A hanging nest box has two of these walls, one on each side, closing the space between its front and rear boards. That makes 6,000 a year.

Datum: floor level, on the house's centre line.

- The front and rear boards stand 102 mm apart and are 108 wide. The wall's outer face is flush with their edges, 54 mm from the centre line.
- The underside of the roof falls at 45 degrees from 240 mm up on the centre line and rests on the wall.
- The eave's lower edge hangs 171 mm up and 14.6 mm out from the wall.
- On one side an annex roof meets the wall up to 129 mm.
- The nest floor must be at least 85 mm wide.
- Stale air must leave near the top without letting in rain.
- A staple enters one wall 5.2 mm from outside; no point may show inside.
- The wall carries none of the hanging load. It stands outdoors all year.

The staple decides the thickness: 6 mm of spruce leaves 0.8 mm beyond its points. Two such walls leave 96 mm of floor width.

The board is 102 mm long, with its top sawn at 45 degrees, 192 mm high on the inner face and 186 on the outer. The roof therefore beds on the full bevel and not on an edge.

Two 6.5 mm vents are drilled 175 mm up, 32 mm either side of the middle. Their lower edges are at about 172 mm, just above the eave's lower edge, so the roof shelters them. They are also well above the annex roof, so the same board serves left and right. It is painted outside and bare inside.

The part in CadQuery (millimetres):

```python
"""Side wall. The origin is at floor level on the inner face, 48 mm from the house's centre line; +x points outward."""

from math import radians, tan
import cadquery as cq

BOARD = 6
PITCH = 45
BODY_W, BODY_D, PEAK = 108, 114, 240
AIR_D = 6.5
VENT_Y = 32
VENT_Z = 175
SLOPE = tan(radians(PITCH))
SHOULDER = PEAK - BODY_W / 2 * SLOPE
SIDE_H = SHOULDER + BOARD * SLOPE  # upright boards: the height of their taller side
VENTS = [(j * VENT_Y, VENT_Z) for j in (-1, 1)]


def upright(width, depth, height):
    """An upright board whose top falls toward +x at the pitch of the roof."""
    return (
        cq.Workplane("XZ")
        .polyline([(0, 0), (width, 0), (width, height - width * SLOPE), (0, height)])
        .close()
        .extrude(depth / 2, both=True)
    )


wall = (
    upright(BOARD, BODY_D - 2 * BOARD, SIDE_H)
    .copyWorkplane(cq.Workplane("YZ"))
    .pushPoints(VENTS)
    .circle(AIR_D / 2)
    .cutThruAll()
)

result = wall
```
